- Soft grip between a plastic spring clip and a car's vent blade, 1.5 to 3 mm thick.
- Datum: the centre of the clip's loop, distances measured toward the tips.
- The loop's inside radius is 5.8 mm; the clip is 15.5 mm high.
- One prong is nearly straight, leaning 5° inward, and ends at 29.6 mm. The other bows toward it with a radius of 14.5 mm, is nearest at 16.1 mm, and ends at 23.7 mm. They come within 2.7 mm of each other.
- A 1.6 mm stud stands 0.9 mm out of the bowed prong at 21.8 mm.
- The prongs give about 9 N/mm. The thinnest blade should be pressed with at least 10 N.
- A phone tries to turn the clip on the blade with 0.13 N m.
- It must not mark the blade or come off when the clip is pulled away, also at 80 °C. 200,000 a year.

10 N at 9 N/mm means that a 1.5 mm blade must open the prongs by at least 1.1 mm. A plain 0.9 mm layer would leave a gap of 0.9 mm and press with about 5 N. So the straight prong's side has two ridges, 0.8 to 1 mm proud, one on each side of the bow. A flat blade finds 0.1 mm between ridges and bow, and is pressed with 9 x 1.4 = 13 N.

The ridges stand 18.5 mm apart, which gives friction an arm against turning. On a 1.5 mm blade this still needs a friction of about 0.8 to hold 0.13 N m, so thin blades are the weak case.

The liner is TPE, for grip without marks, moulded as a second shot onto the clip, so it needs no glue. It wraps round the bowed prong's tip, where the blade would otherwise peel it, and closes round the stud. Making the whole layer thicker instead would leave too thin a blade of mould steel in the throat.

The model, in FreeCAD:

```python
"""Liner. The centre of the clip's loop lies at x = 0, y = LOOP_Y, and the tips point to -y; z = 0 is half height."""

import FreeCAD as App
import Part
from FreeCAD import Vector
from math import copysign, cos, degrees, radians, sin, tan

FINE_DRAFT = 0.5
ROUND = 0.4
CLIP_HEIGHT, CLIP_DRAFT, CLIP_TIP_R = 15.5, 1.5, 3.5
LOOP_Y, LONG_TIP_Y, SHORT_TIP_Y = -17.7, -47.3, -42.3
LOOP_R, SLOT_R, LINER = 9.2, 5.8, 0.9
OUTSIDE = [(0, LOOP_R, 114), (1.5, 16, -19)], [(0, LOOP_R, -135), (1.6, 11, 64)]
SLOT = [(0, SLOT_R, 109), (1.8, 20, -14)], [(0, SLOT_R, -129), (2.6, 14.5, 64)]
STUD_Y, STUD_D = -39.5, 1.6  # on the short prong, flush with the liner
RIDGE_X, RIDGE_YS, RIDGE_R, RIDGE_HEIGHT, PRONG_LEAN = -2.3, (-23.5, -42), 7, 12, 5


def lean(length, angle):
    return length * tan(radians(angle))


def step(at, length, angle):
    return at[0] + length * cos(radians(angle)), at[1] + length * sin(radians(angle))


def side_points(rows, hand, inset):
    """Points down one side: arc, line, arc, line, with a point midway on each arc."""
    at, heading = (0, LOOP_Y + rows[0][1] - inset), 90 + 90 * hand
    points = [at]
    for straight, radius, turn in rows:
        if straight:
            at = step(at, straight, heading)
            points.append(at)
        radius -= inset if turn * hand > 0 else -inset
        inward = heading + copysign(90, turn)
        center = step(at, radius, inward)
        points.append(step(center, -radius, inward + turn / 2))
        at = step(center, -radius, inward + turn)
        points.append(at)
        heading += turn
    end_y = LONG_TIP_Y - 2
    points.append((at[0] + (end_y - at[1]) / tan(radians(heading)), end_y))
    return points


def outline(sides, inset, z):
    """An outline of the clip, drawn on past the tips: two points for each line, three for each arc."""
    a = [Vector(x, y, z) for x, y in side_points(sides[0], 1, inset)]
    b = [Vector(x, y, z) for x, y in side_points(sides[1], -1, inset)]
    return [
        (b[2], a[0], a[2]),
        (a[2], a[3]),
        (a[3], a[4], a[5]),
        (a[5], a[6]),
        (a[6], b[6]),
        (b[6], b[5]),
        (b[5], b[4], b[3]),
        (b[3], b[2]),
    ]


def flat_face(pieces):
    """The face within an outline."""
    curves = [Part.Arc(*p) if len(p) == 3 else Part.LineSegment(*p) for p in pieces]
    return Part.Face(Part.Wire([curve.toShape() for curve in curves]))


def drafted(sides, inset, draft, start_z, end_z):
    """An outline that narrows from start_z to end_z, together with its mirror image below or above z = 0."""
    start = outline(sides, inset, start_z)
    end = outline(sides, inset + lean(abs(end_z - start_z), draft), end_z)
    faces = [flat_face(start), flat_face(end)]
    for p, q in zip(start, end):
        if len(p) == 3:
            arc = Part.Arc(*p).toShape()
            circle = arc.Curve
            angle = degrees(arc.LastParameter - arc.FirstParameter)
            faces.append(Part.LineSegment(p[0], q[0]).toShape().revolve(circle.Center, circle.Axis, angle))
        else:
            faces.append(Part.Face(Part.makePolygon([p[0], p[1], q[1], q[0], p[0]])))
    half = Part.Solid(Part.Shell(faces))
    return half.fuse(half.mirror(Vector(0, 0, 0), Vector(0, 0, 1)))


def slot(inset):
    """The opening of the clip, narrowest at half height."""
    return drafted(SLOT, inset, FINE_DRAFT, -CLIP_HEIGHT / 2 - 1, 0)


def side_prism(points, x, length):
    """A prism along x from its (y, z) points."""
    corners = [Vector(x, y, z) for y, z in points]
    return Part.Face(Part.makePolygon(corners + corners[:1])).extrude(Vector(length, 0, 0))


def side_view(tip_y, side):
    """The room for one prong, seen from the side, with a rounded tip."""
    top = CLIP_HEIGHT / 2
    corner = tip_y + lean(top, 2 * CLIP_DRAFT)
    room = side_prism(
        [(tip_y, 0), (corner, -top), (0, -top), (0, top), (corner, top)], -0.5, side * 2 * LOOP_R
    )
    edges = [edge for edge in room.Edges if abs(edge.CenterOfMass.y - corner) < 0.01]
    return room.makeFillet(CLIP_TIP_R, edges)


def on_rim(edge):
    """Edges around the top and bottom faces and the tips."""
    box = edge.BoundBox
    if max(box.YLength, box.ZLength) < 0.01:  # runs along x, across a tip
        return False
    center = edge.CenterOfMass
    height = abs(center.z)
    return height > CLIP_HEIGHT / 2 - CLIP_TIP_R or (height > 0.1 and center.y < SHORT_TIP_Y + LINER)


def prongs():
    """Loop and prongs with their lining, as one solid."""
    room = side_view(LONG_TIP_Y, -1).fuse(side_view(SHORT_TIP_Y, 1)).removeSplitter()
    body = drafted(OUTSIDE, 0, CLIP_DRAFT, 0, CLIP_HEIGHT / 2 + 1)
    body = body.common(room).cut(slot(LINER)).removeSplitter()
    return body.makeFillet(ROUND, [edge for edge in body.Edges if on_rim(edge)])


def lining():
    """The liner's share of the prongs: their inside and the short tip, less a stud that keys it."""
    cap = side_prism(
        [
            (SHORT_TIP_Y + LINER, 0),
            (SHORT_TIP_Y + 2 * LINER, LOOP_R),
            (LONG_TIP_Y, LOOP_R),
            (LONG_TIP_Y, -LOOP_R),
            (SHORT_TIP_Y + 2 * LINER, -LOOP_R),
        ],
        0,
        LOOP_R,
    )
    stud = Part.makeCylinder(STUD_D / 2, LOOP_R, Vector(0, STUD_Y, 0), Vector(1, 0, 0))
    return slot(0).fuse(cap).cut(stud)


liner = prongs()
for y in RIDGE_YS:
    # the cone's seam is turned away from the crest
    half = Part.makeCone(
        RIDGE_R,
        RIDGE_R - lean(RIDGE_HEIGHT / 2, FINE_DRAFT),
        RIDGE_HEIGHT / 2,
        Vector(RIDGE_R, 0, 0),
    )
    ridge = half.fuse(half.mirror(Vector(0, 0, 0), Vector(0, 0, 1)))
    ridge = ridge.rotated(Vector(0, 0, 0), Vector(0, 0, 1), 180 + PRONG_LEAN)
    ridge = ridge.translated(Vector(RIDGE_X + lean(RIDGE_YS[0] - y, PRONG_LEAN), y, 0))
    liner = liner.fuse(ridge)

result = liner.common(lining()).removeSplitter()
Part.show(result)
```
